- Sits on a vertically moving arm. With the arm up, a spring plunger on the fixed side enters it and keeps the arm from dropping.
- Datum: seat face on the arm, midway between two M5 threads 12 apart; left, right, up and outward in mm.
- Plunger: 10 across, axis 8 left and 14.5 up, pointing inward; its tip ends 29 outward.
- When the arm is raised by hand, the catch must push the plunger back by itself.
- An 8 mm inductive switch, axis 9 right and 28 up, face at 38 outward, must see steel 1 mm away.
- Another part of the arm fills the room up to 23 outward, from 20 above the seat. The plunger's housing begins at 44 outward.
- Load: 400 N, if the arm is driven down on the lock.
- Quantity: 300 a year.

The catch has to reach round a neighbour, stop a plunger and serve as a switch target. An L does all three: a 6 mm leg on the seat, and a 10 mm upright whose outer face lies 37 mm out, 1 mm from the switch and 4 mm clear of the neighbour inside.

The plunger reaches 8 mm behind that face. The ramp above it runs 16 mm at 30°, so it falls back 9.2 mm and always catches the tip. Below the ramp the face stays flat up to 33 mm, which covers the whole switch.

The hole is 14 mm for a 10 mm plunger, so it clicks in despite 2 mm of error in height.

At the screw row, the weakest section, 400 N × 33 mm over 27 × 6 mm gives 81 MPa. C45 carries that and resists the plunger's rubbing; aluminium would wear. The L is milled from bar, with a 6.5 mm fillet in its corner, and blackened.

The part in CadQuery (millimetres):

```python
"""Lock catch. x runs right, y outward and z up; the brief's datum lies at (-12, 35, -162)."""

import math
import cadquery as cq

CLEAR = {3: 3.4, 4: 4.5, 5: 5.5, 6: 6.6, 8: 9, 10: 11, 12: 14}
LOCK_AT = (-20, -147.5)
CATCH_X, CATCH_Y, CATCH_LEG, CATCH_LEG_T, CATCH_HOLE = (-32, 6), (62, 72), 28, 6, 14  # on the inner arm: the lock holds it and the arm-up switch sees it
CATCH_RAMP_Z, CATCH_RAMP, CATCH_SCREWS = (-129, -113), 30, [(-18, 35), (-6, 35)]  # the ramp pushes the plunger back when the arm is raised by hand
ARM_Z = (-162, 625)


def length(span):
    return span[1] - span[0]


(inner, outer), base = CATCH_Y, ARM_Z[0]
tip = outer - length(CATCH_RAMP_Z) * math.tan(math.radians(CATCH_RAMP))
middle = sum(CATCH_X) / 2

catch = (
    cq.Workplane("YZ", origin=(CATCH_X[0], 0, 0))
    .polyline([
        (CATCH_LEG, base),
        (outer, base),
        (outer, CATCH_RAMP_Z[0]),
        (tip, CATCH_RAMP_Z[1]),
        (inner, CATCH_RAMP_Z[1]),
        (inner, base + CATCH_LEG_T),
        (CATCH_LEG, base + CATCH_LEG_T),
    ])
    .close()
    .extrude(length(CATCH_X))
    .edges(cq.selectors.NearestToPointSelector((middle, outer, base)))
    .fillet(3)
    .edges(cq.selectors.NearestToPointSelector((middle, inner, base + CATCH_LEG_T)))
    .fillet(6.5)
)

lock_hole = (
    cq.Workplane("XZ", origin=(LOCK_AT[0], outer, LOCK_AT[1]))
    .circle(CATCH_HOLE / 2)
    .extrude(outer - CATCH_LEG)
)
screw_holes = (
    cq.Workplane("XY", origin=(0, 0, base))
    .pushPoints(CATCH_SCREWS)
    .circle(CLEAR[5] / 2)
    .extrude(CATCH_LEG_T)
)

result = catch.cut(lock_hole).cut(screw_holes)
```
